A toy's folding gearbox needs one intermediate gear between its worm wheel's pinion and the next wheel. Distances x run along the shaft from the gearbox's mid-plane, in mm.

- Shaft: fixed steel pin, 3 across. Case bosses face the gear at x = -1.2 and 10.2.
- Driver: 10 teeth, module 0.5, shifted +0.3, at x = 1 to 5.3, its axis 10 away.
- The driver's worm wheel, 14.7 across, turns on that same axis at x = -1 to 1.
- Driven wheel: 30 teeth, module 0.8, shifted -0.3, 25.1 across, at x = 5 to 9.2, its axis 16 away.
- Torque: 0.083 N·m at most, when the clutch downstream slips. Speed: about 100 rpm, in bursts of a few seconds.
- It must run quietly with one greasing for life, in quantities of 60,000 a year.

The centre distances fix 30 teeth toward the driver and 10 toward the driven wheel, with shifts opposite to their mates'. The plus shift also thickens the small pinion's roots.

Both are one acetal moulding on a 3.2 mm bore. The 30-tooth wheel is 2.6 mm wide, from x = 1.6 to 4.2, between the worm wheel and the driven wheel. The pinion is 5.8 mm wide and overlaps its mate at both ends.

The pinion's teeth carry 0.083/0.004 = 21 N. Over 4.2 mm of contact, with a form factor of 0.25, that is 21/(4.2 x 0.8 x 0.25) = 25 MPa, well within acetal.

A hub 2.6 mm long fills the rest of the way to the case, which leaves 0.4 mm of end play without a loose spacer. It is only 5 mm across, because the worm wheel passes it with 0.15 mm. Three pin gates on the pinion's end keep the bore round.

CAD program (CadQuery, mm):

```python
"""Second gear. Z runs along x, with Z = 0 at x = 1.6, the wheel's face toward the worm wheel."""

import math
import cadquery as cq

MODULE, GEAR_SHIFT = 0.5, 0.3
PINION_TEETH = 10
GEAR_W = 2
BIG_MODULE = 0.8
FOLD_TEETH = 30
FOLD_PIN_D = 3
SECOND_GEAR_X, SECOND_GEAR_W = 1.6, (2.6, 5.8)


def gear_outline(module, teeth, shift):
    """Involute teeth of 20 degrees with a tooth on +X, thinned by 0.08 modules for backlash."""
    pitch, pressure = module * teeth / 2, math.radians(20)
    base, root, tip = pitch * math.cos(pressure), pitch - module * (1.25 - shift), pitch + module * (min(1 + shift, 1.15))

    def flank(radius, side, turn):
        roll = math.acos(min(base / radius, 1))
        half = (math.pi / 2 + 2 * shift * math.tan(pressure) - 0.08) / teeth + math.tan(pressure) - pressure - math.tan(roll) + roll
        return radius * math.cos(turn + side * half), radius * math.sin(turn + side * half)

    foot = max(base, root + 0.3 * module)
    outline = cq.Workplane("XY").moveTo(*flank(foot, -1, 0))
    for k in range(teeth):
        turn = 2 * math.pi * k / teeth
        up, down = ([flank(radius, side, turn) for radius in (foot, (foot + tip) / 2, tip)] for side in (-1, 1))
        middle = 2 * math.pi * (k + 0.5) / teeth
        gap = (root * math.cos(middle), root * math.sin(middle))
        outline = (
            outline.threePointArc(up[1], up[2])
            .lineTo(*down[2])
            .threePointArc(down[1], down[0])
            .threePointArc(gap, flank(foot, -1, turn + 2 * math.pi / teeth))
        )
    return outline.close()


def compound_gear(wheel, pinion, bore):
    """Wheel and pinion, each (module, teeth, width), on a plain bore."""
    return (
        gear_outline(*wheel[:2], -GEAR_SHIFT)
        .extrude(wheel[2])
        .union(gear_outline(*pinion[:2], GEAR_SHIFT).extrude(pinion[2]).translate((0, 0, wheel[2])))
        .faces(">Z")
        .workplane(origin=(0, 0, 0))
        .hole(bore + 0.2)
    )


gear = compound_gear((MODULE, FOLD_TEETH, SECOND_GEAR_W[0]), (BIG_MODULE, PINION_TEETH, SECOND_GEAR_W[1]), FOLD_PIN_D)
hub = (
    cq.Workplane("XY")
    .circle(FOLD_PIN_D / 2 + 1)
    .circle(FOLD_PIN_D / 2 + 0.1)
    .extrude(-SECOND_GEAR_X - GEAR_W / 2)  # a hub past the worm wheel
)

result = gear.union(hub)
```
